This carriage sets the height of a print head and carries the cylinder that lifts it. Origin: the front column rod, with x to the right and y to the rear. Both rods are 16 mm; the rear one is at y 102. A lead nut with an 18 mm body comes from below at y 31, its flange screwed with M4 at x ±14. The lift cylinder, 40 mm square, hangs underneath at (8, 71), with M5 threads on a 28 mm square; its 10 mm rod carries a 13 mm nut and passes upward. An M8 stop screw stands at (10, 48), and a 26 mm buffer ring sits round the rear rod. Once set, the carriage must be locked by an M6 hand lever from the left. The cylinder pulls down with up to 295 N. Indoor use, 60 a year.

The front rod guides the plate, and the rear one locks it. The front bore is 20 mm and takes a pressed bronze bush, 40 mm long, against tilting. The rear bore is 16.02 mm and slit by 2 mm to the plate's end. An M6 lever across the slit closes it on the rod.

The plate is 50 × 146 × 15 mm, milled from 6061 flat bar. It extends 30 mm to the right but only 20 mm to the left, since the cylinder stands 8 mm right of the rods. The bores for bush, rod and nut are reamed in one set-up before slitting.

A 17 mm hole passes the cylinder's rod and its nut. Four M5 screws from above hold the cylinder, their heads sunk. With nut and clamp as supports, 295 N gives 295 × 40 × 31 / 71 = 5,150 N mm. The 33 mm left beside the hole sees about 4 MPa.

CAD program (CadQuery, mm):

```python
"""Height plate. Rides on the lead nut and carries the lift cylinder. Once set, it is clamped on the rear rod against the squeegee's thrust."""

import cadquery as cq

PITCH = {3: 0.5, 4: 0.7, 5: 0.8, 6: 1, 8: 1.25, 12: 1.75}
TAP_DRILL = {3: 2.5, 4: 3.3, 5: 4.2, 6: 5, 8: 6.8, 12: 10.2}
CLEARANCE = {3: 3.4, 4: 4.5, 5: 5.5, 6: 6.6, 8: 9}
HEAD_ROOM = {3: 6.2, 4: 7.5, 5: 9.5, 6: 11, 8: 14}
LEAD_IN = 0.5
SLIP = 0.02
ROD_D = 16
ROD_SPAN = 102
SCREW_Y = 31
CLAMP_SLIT = 2
HEIGHT_XS = (-20, 30)
HEIGHT_T = 15
HEIGHT_CLAMP_Y = ROD_SPAN + 14
BUSH_D = 20
NUT_D = 18
NUT_SCREW_X = 14
LIFT_W = 44
LIFT_AT = (8, 71)
LIFT_HOLES = 28
DOWN_STOP_AT = (10, 48)


def counterbore(places, m):
    return places.cboreHole(CLEARANCE[m], HEAD_ROOM[m], m + 0.4)


def tap(places, m, depth):
    """A blind thread, drilled three pitches deeper."""
    return places.cboreHole(TAP_DRILL[m], m, depth, depth + 3 * PITCH[m])


def seat(places, d):
    """A reamed or bored seat with its lead-in."""
    return places.cskHole(d, d + 2 * LEAD_IN, 90)


plate = (
    cq.Workplane("XY", origin=(HEIGHT_XS[0], -LIFT_W / 2, 0))
    .box(HEIGHT_XS[1] - HEIGHT_XS[0], ROD_SPAN + LIFT_W, HEIGHT_T, centered=False)
    .edges("|Z")
    .chamfer(2)
)
plate = seat(plate.faces(">Z").workplane(origin=(0, 0, HEIGHT_T)), BUSH_D)
plate = seat(plate.faces(">Z").workplane(origin=(0, ROD_SPAN, HEIGHT_T)), ROD_D + SLIP)

clamp_at = (HEIGHT_XS[0], HEIGHT_CLAMP_Y, HEIGHT_T / 2)
plate = tap(plate.faces("<X").workplane(offset=HEIGHT_XS[0], origin=clamp_at), 6, 13)
plate = plate.faces("<X").workplane(origin=clamp_at).hole(CLEARANCE[6], -HEIGHT_XS[0])
plate = plate.cut(
    cq.Workplane("XY", origin=(0, ROD_SPAN, 0))
    .box(CLAMP_SLIT, LIFT_W / 2, HEIGHT_T, centered=(True, False, False))
)

plate = seat(plate.faces("<Z").workplane(origin=(0, SCREW_Y, 0)), NUT_D)
plate = (
    plate.faces(">Z")
    .workplane(origin=(0, 0, HEIGHT_T))
    .pushPoints([(-NUT_SCREW_X, SCREW_Y), (NUT_SCREW_X, SCREW_Y)])
    .hole(4)
    .pushPoints([LIFT_AT])
    .hole(17)
    .pushPoints([DOWN_STOP_AT])
    .hole(8)
)
plate = counterbore(
    plate.faces(">Z")
    .workplane(origin=(*LIFT_AT, HEIGHT_T))
    .rarray(LIFT_HOLES, LIFT_HOLES, 2, 2),
    5,
)

result = plate
```
